- Latch plate for the hand lever that sets a mower's cutting height.
- Datum: the lever's pivot axis, on the outer face of a steel wall; x forward, y up.
- The wall is flat from 5 mm below to 30 mm above the pivot, up to 110 mm forward. The plate is fixed to it.
- Lever: 22 mm wide, its inner face 7.5 mm off the wall. It stops at six settings, 9.5 degrees apart, from 16 to 63.5 degrees above x, and must not pass the first or last.
- Its 8 mm peg sits 115 mm from the pivot and reaches to the wall's plane. Springing the lever outward draws it back by about 4 mm, leaning slightly.
- The lever sits on the inner face of a crank, 9 mm off the wall with 0.6 mm of float either way. The crank's arm is 70 mm long between centres, tapers from 28 to 24 mm wide and points 75 degrees below the lever. Round the pivot a 22 mm bush flange stands 8.4 mm off the wall.
- Load on the peg: 17 N, or 164 N if the balance spring fails; it pushes the peg upward.
- Wet clippings. 20 a year.

The peg draws back by about 4 mm, so the plate is 3 mm thick and the peg clears it. Laser cut S235 is enough: 164 N on 8 × 3 mm is 7 MPa.

The six slots are 8.3 mm wide for the 8 mm peg and 0.5 mm longer outward, because the peg leans as it leaves. Their play lies below the peg, which rests on the upper edge. Only in the highest slot does the lever rest on its stop screw instead, 60 mm along its edge and with up to 164 × 115 / 60 = 314 N, which is little for an M6. Between slots 10.7 mm of metal remains, and about 7 mm up to the 127 mm rim.

Screw heads end the lever's travel. Two M6 holes, the upper 62 mm and the lower 75 mm from the pivot, put a 10 mm head against the lever's edge just past each end setting. The end slots reach 1 mm further, so the peg still drops in if the lever passes its setting a little. A stop screw that sits 0.3 mm toward the lever in its hole would halt the peg about 0.4 mm short of the slot. So each is tightened with the peg in its end slot and the head pushed away from the lever.

The lower stop screw also fixes the plate to the wall, with a second at 100 mm. It sits further out than the upper one because of the crank: on the plate, a 6 mm head ends 9 mm off the wall, and at 62 mm the crank's arm would pass over it with no gap at the highest setting, or 0.6 mm too low when the axle floats. At 75 mm from the pivot, 3.6 degrees above x, the arm passes 2.7 mm beside the head, and still 2 mm with both stop screws pushed away from the lever. The wall's designer is asked to put the wall's 6.6 mm hole at the same place. A 1.6 mm washer under the head keeps it in the way of the lever when that is sprung outward; this screw is 16 mm long instead of 12, so that it still fills its lock nut. The plate is tumbled and powder coated.

The part in CadQuery (millimetres):

```python
"""Latch plate. The origin lies on the lever's pivot axis, in the wall's outer face; +x points forward, +y up and +z away from the wall."""

import math
import cadquery as cq

CLEAR = {3: 3.4, 4: 4.5, 5: 5.5, 6: 6.6, 8: 9, 10: 11}  # ISO 273 clearance holes
LEVER_RISE = 35
LEVER_W = 22
PEG_R = 115
PEG_D = 8
PEG_PLAY = 0.3
PEG_LEAN = 0.5
NOTCH = 9.5
NOTCHES = range(-3, 3)
QUADRANT_T, QUADRANT_R, STOP_R, QUADRANT_SCREW, OVERTRAVEL = 3, 127, 62, (100, 5), 1
FIXING_STOP_R = 75  # the lower stop, which also fixes the plate; here the crank's arm passes beside its head


def sin(degrees):
    return math.sin(math.radians(degrees))


def cos(degrees):
    return math.cos(math.radians(degrees))


def polar(r, degrees):
    return r * cos(degrees), r * sin(degrees)


STOP_SPREAD, FIXING_STOP_SPREAD = [math.degrees(math.asin((LEVER_W / 2 + 5.05) / r)) for r in (STOP_R, FIXING_STOP_R)]  # an M6 head meets the lever's edge
QUADRANT_BOLTS = [polar(FIXING_STOP_R, LEVER_RISE - NOTCHES[-1] * NOTCH - FIXING_STOP_SPREAD), polar(*QUADRANT_SCREW)]
LOW_STOP = polar(STOP_R, LEVER_RISE - NOTCHES[0] * NOTCH + STOP_SPREAD)


def notch_plane(k):
    """The wall's face, turned so that x points at notch k."""
    return cq.Workplane("XY").transformed(rotate=(0, 0, LEVER_RISE - k * NOTCH))


first, last, slot = LEVER_RISE - NOTCHES[-1] * NOTCH - 20, LEVER_RISE - NOTCHES[0] * NOTCH + 7, PEG_D + PEG_PLAY
quadrant = (
    cq.Workplane("XY")
    .moveTo(*polar(QUADRANT_R, first))
    .threePointArc(polar(QUADRANT_R, (first + last) / 2), polar(QUADRANT_R, last))
    .lineTo(LOW_STOP[0] - 12, LOW_STOP[1] + 6)
    .lineTo(LOW_STOP[0] - 10, 24)
    .lineTo(24, -9)
    .close()
    .pushPoints([*QUADRANT_BOLTS, LOW_STOP])
    .circle(CLEAR[6] / 2)
    .extrude(QUADRANT_T)
)

# the deck's weight holds the peg against the upper edge; a little long, since the peg leans as it is drawn out
for k in NOTCHES[1:-1]:
    quadrant = quadrant.cut(
        notch_plane(k)
        .center(PEG_R + PEG_LEAN / 2, -PEG_PLAY / 2)
        .slot2D(slot + PEG_LEAN, slot)
        .extrude(QUADRANT_T)
    )

for k, s in ((NOTCHES[0], 1), (NOTCHES[-1], -1)):  # the end slots reach past the stops, so that the peg seats with the lever against them
    quadrant = quadrant.cut(
        notch_plane(k)
        .center(PEG_R + PEG_LEAN / 2, (s * OVERTRAVEL - PEG_PLAY) / 2)
        .rect(slot + PEG_LEAN, slot + OVERTRAVEL)
        .extrude(QUADRANT_T)
        .edges("|Z")
        .fillet(slot / 2)
    )

result = quadrant
```
